A 35 W processor passes its heat to an aluminium heat sink that springs hold down. Something must fill the joint between them.

- Processor lid: flat, 28 x 28 mm, nickel-plated copper.
- Heat sink base: flat, 80 x 56 mm, centred over the lid.
- Four springs press the two together with about 55 N in all. The sink floats on them, so the joint's thickness is free.
- At most 10 K may be lost across the joint at full power.
- The joint must stay put through years of continuous running, without pumping out, and come apart for repair.
- It is fitted to the sink on the bench, before the sink goes onto the board.
- Quantity: 3,000 a year.

Paste would conduct better, but it has to be metered on the bench and can creep out over years of warming and cooling. A soft pad stays where it is stuck, so I choose ceramic-filled silicone sheet of 3 W/mK, self-adhesive and cut with a steel-rule die.

It covers the whole lid, 28 x 28 mm, since any area left out raises the loss. Going beyond the lid would conduct nothing. The corners have a 1 mm radius, which a bent steel rule can cut and which does not lift as easily as a sharp corner.

At 0.5 mm thick the loss is 35 x 0.0005 / (3 x 0.000784) = 7.4 K, inside the 10 K allowed. A 1 mm sheet would lose 14.9 K. The springs' 55 N over 784 mm² is 0.07 MPa, enough to press a soft sheet into contact. The loss at the two faces comes on top and must be measured.

The model, in CadQuery:

```python
"""Thermal pad."""

import cadquery as cq

PAD = 28
PAD_R = 1
PAD_T = 0.5

result = (
    cq.Workplane("XY")
    .box(PAD, PAD, PAD_T, centered=(True, True, False))
    .edges("|Z")
    .fillet(PAD_R)
)
```
